A small pneumatic rotary table has a greasing pocket in its port face, and we need 3,000 closures a year that keep dirt out and come off by hand. The pocket is a round-ended slot, 11 by 3.2 mm and 3.6 mm deep, with a slanting 2 mm grease hole in its long rear wall. Measured from the slot's centre, the block's front edge is 3.1 mm ahead, and two locknuts, 8 mm across flats, turn on centres 7.4 mm behind and 7 mm to either side. The closure sees oil, grease and 5 to 60 °C, but no pressure.

The closure must grip without a fastener and survive grease, so it is pressed in nitrile rubber. Its stem is 11.4 by 3.6 mm, which is 0.2 mm oversize on every side, and this squeeze holds it. The stem is 3 mm long and stops 0.6 mm short of the pocket's floor. A 0.5 mm chamfer starts it into the slot.

The head is 15 by 5.8 mm and 1.2 mm high, enough to cover the slot and give a fingernail an edge. It ends 0.2 mm inside the block's front edge. Its corners have a 2.3 mm radius because of the locknuts, whose corners sweep 4.62 mm from their centres. A square-cornered head would come within 4.5 mm and be struck; the rounded one stays 4.73 mm away.

The mould parts under the head, so both stem and head draw freely.

The model, in FreeCAD:

```python
"""Cap. Rubber cap of the grease way; z = 0 on the port face."""

import FreeCAD as App
import Part
from FreeCAD import Vector

CAP_L = 15
CAP_W = 5.8
CAP_H = 1.2
CAP_R = 2.3
WINDOW_L = 11
WINDOW_W = 3.2
CAP_STEM = 3
CAP_GRIP = 0.2

cap = Part.makeBox(CAP_L, CAP_W, CAP_H, Vector(-CAP_L / 2, -CAP_W / 2, 0))
corners = [e for e in cap.Edges if abs(e.CenterOfMass.z - CAP_H / 2) < 1e-4]
cap = cap.makeFillet(CAP_R, corners)
top_edges = [e for e in cap.Edges if e.CenterOfMass.z > CAP_H - 1e-4]
cap = cap.makeFillet(0.5, top_edges)

r = WINDOW_W / 2 + CAP_GRIP
x = WINDOW_L / 2 + CAP_GRIP - r
z = -CAP_STEM
slot = Part.Wire([
    Part.LineSegment(Vector(-x, -r, z), Vector(x, -r, z)).toShape(),
    Part.Arc(Vector(x, -r, z), Vector(x + r, 0, z), Vector(x, r, z)).toShape(),
    Part.LineSegment(Vector(x, r, z), Vector(-x, r, z)).toShape(),
    Part.Arc(Vector(-x, r, z), Vector(-x - r, 0, z), Vector(-x, -r, z)).toShape(),
])
stem = Part.Face(slot).extrude(Vector(0, 0, CAP_STEM))
bottom_edges = [e for e in stem.Edges if e.CenterOfMass.z < -CAP_STEM + 1e-4]
stem = stem.makeChamfer(0.5, bottom_edges)

result = cap.fuse(stem).removeSplitter()
Part.show(result)
```
